Grease pressure tightens the track of a crawler by pushing a plunger out of a cylinder against the idler's yoke. Design the plunger.

Datum is the yoke's rear face, on the plunger's axis. The face is 70 mm across. The yoke has a 36 mm bore, 57 mm deep, chamfered 1 mm at the face and open at the far end, with an upright 10 mm pin hole 24 mm in from the face. The cylinder starts 46 mm behind the face in the normal position. Its seal and guide rings fit a 70 mm rod; the last ring ends 66 mm inside the cylinder, and the bottom lies 160 mm inside. The yoke must be able to go 45 mm forward and 41 mm back.

Grease stands at up to 361 bar, and the thrust is up to 139 kN. Mud and water reach the part outside the cylinder. The seal must survive assembly. 200 a year.

The travel settles the length. Fully forward, the rod must still fill the last ring: 46 + 45 + 66 = 157 mm. Fully back, it may just touch the bottom: 46 + 160 − 41 = 165 mm. At 165 mm the rod keeps its full thickness past the ring even with a 6 mm bevel on its end. The bevel, about 20°, opens the seal's lip without cutting it.

139 kN on a 70 mm rod is only 36 MPa, so C45 is strong enough. What matters is the surface. The rod is turned, induction hardened 1.5 mm deep, ground to 69.88 mm, chromed 0.02 mm thick against rust and grit, and polished to Ra 0.2 µm for the seal.

A spigot, 35.92 mm thick and 45 mm long, enters the yoke. The thrust goes through the shoulder behind it, at about 51 MPa, and so the 10 mm pin only keeps the two together when the track is slack.

CAD program (build123d, mm):

```python
"""Plunger. z = 0 is the yoke's rear face; z runs back into the cylinder, and y is upright."""

from build123d import *

SLIP = 0.08
LEAD_IN = 1
SPRING_PIN_D = 10
PLUNGER_D, PLUNGER_L, PLUNGER_BEVEL, SPIGOT_D, SPIGOT_L, SPIGOT_PIN = 70, 165, 6, 36, 45, 24
PLUNGER_PLAY = 0.12  # the chrome takes 0.04 of it


def turned(outline):
    """The solid that an outline of (r, z) gives about z."""
    with BuildPart() as piece:
        with BuildSketch(Plane.XZ):
            Polygon(*outline, align=None)
        revolve(axis=Axis.Z)
    return piece.part


PLUNGER_SPIGOT = [(SPIGOT_D / 2 - LEAD_IN, -SPIGOT_L), ((SPIGOT_D - SLIP) / 2, LEAD_IN - SPIGOT_L), ((SPIGOT_D - SLIP) / 2, 0), ((PLUNGER_D - PLUNGER_PLAY) / 2, 0)]
PLUNGER_NOSE = [((PLUNGER_D - PLUNGER_PLAY) / 2, PLUNGER_L - PLUNGER_BEVEL), (PLUNGER_D / 2 - 2.2, PLUNGER_L)]  # 20 degrees, for the seal

with BuildPart() as plunger:
    add(turned([(0, -SPIGOT_L), *PLUNGER_SPIGOT, *PLUNGER_NOSE, (0, PLUNGER_L)]))
    with Locations(Plane((0, 0, -SPIGOT_PIN), z_dir=(0, 1, 0))):
        Hole(SPRING_PIN_D / 2)

result = plunger.part
```
